A log grapple's rotator hangs in a fork and swings sideways on one level pin, which must be removable in the field. Distances run along the pin from the fork's outer face: a 20 mm cheek, a 100 mm gap, the second cheek from 120 to 140, then a fixed collar to 170 that takes an M8 cross bolt at 160. Both cheeks are bored 25 mm and the collar 25.5. The rotator's lug fills 46.5 to 119.5 and has a greased bronze bush, 25 mm bore and 25 long, at each end; a loose spacer fills the rest of the gap. Two hose ends on the rotator stand 10.5 mm in front of the first cheek, across the pin's line at every swing, so the pin goes in and out at the collar. The pin carries 16.2 kN and swings 45° each way. Outdoor use, 300 a year.

The lug sits to one side of the fork, so the pin bends more than a centred one would. With half the load at the middle of each bush, the greatest moment is about 310 Nm. On a 24.9 mm diameter that is 205 MPa. Heat-treated 42CrMo4 carries this with reserve, and takes the induction-hardened, ground surface that the bushes need. Zinc plating keeps off rust; the pin is baked straight after it, since hydrogen from the bath can crack the hardened surface.

The pin is turned plain, without a head. An 8.5 mm cross hole at 160 mm takes the collar's bolt, which stops the pin both from sliding and from turning. The hole lies outside both cheeks, where there is no bending.

Its diameter is 0.08 mm under 25, so it slides through two cheeks and two bushes. At 178 mm it starts flush with the first cheek and stands 8 mm out of the collar. It can't be driven back from there, for after 10.5 mm it would strike the hose ends. It has to be drawn out at the collar, where a plain end would offer only that 8 mm stub to grip. So this end has an M10 thread along the axis for a slide hammer, 10.5 mm deep, in a hole that is drilled through to the cross hole. Chamfers of 1.5 mm lead it in.

CAD program (CadQuery, mm):

```python
"""Lug pin."""

import math
import cadquery as cq

BRIDGE_X = 50
LOWER_T = 20
LUG_PIN_D = 25
PIN_PLAY = 0.08
COLLAR_L = 30
COLLAR_BOLT = 20
CROSS_HOLE = 8.5

LOWER_X = BRIDGE_X + LOWER_T
LUG_PIN_L = 2 * LOWER_X + COLLAR_L + 8

cross_hole = (
    cq.Workplane("YZ", origin=(0, 0, 2 * LOWER_X + COLLAR_BOLT))
    .circle(CROSS_HOLE / 2)
    .extrude(LUG_PIN_D, both=True)
)

# The M10 thread in the collar's end takes a slide hammer; its drill's point breaks into the cross hole
tap, tap_depth = 10, 10.5
drill, drill_depth = 8.5, 13.5
point = drill / 2 / math.tan(math.radians(59))
tapped_hole = (
    cq.Workplane("XZ", origin=(0, 0, LUG_PIN_L))
    .polyline([
        (0, 0),
        (tap / 2, 0),
        (tap / 2, -tap_depth),
        (drill / 2, -tap_depth),
        (drill / 2, -drill_depth),
        (0, -drill_depth - point),
    ])
    .close()
    .revolve(360, (0, 0), (0, 1))
)

pin = (
    cq.Workplane("XY")
    .circle((LUG_PIN_D - PIN_PLAY) / 2)
    .extrude(LUG_PIN_L)
    .edges("%CIRCLE")
    .chamfer(1.5)
    .cut(cross_hole)
    .cut(tapped_hole)
)

result = pin
```
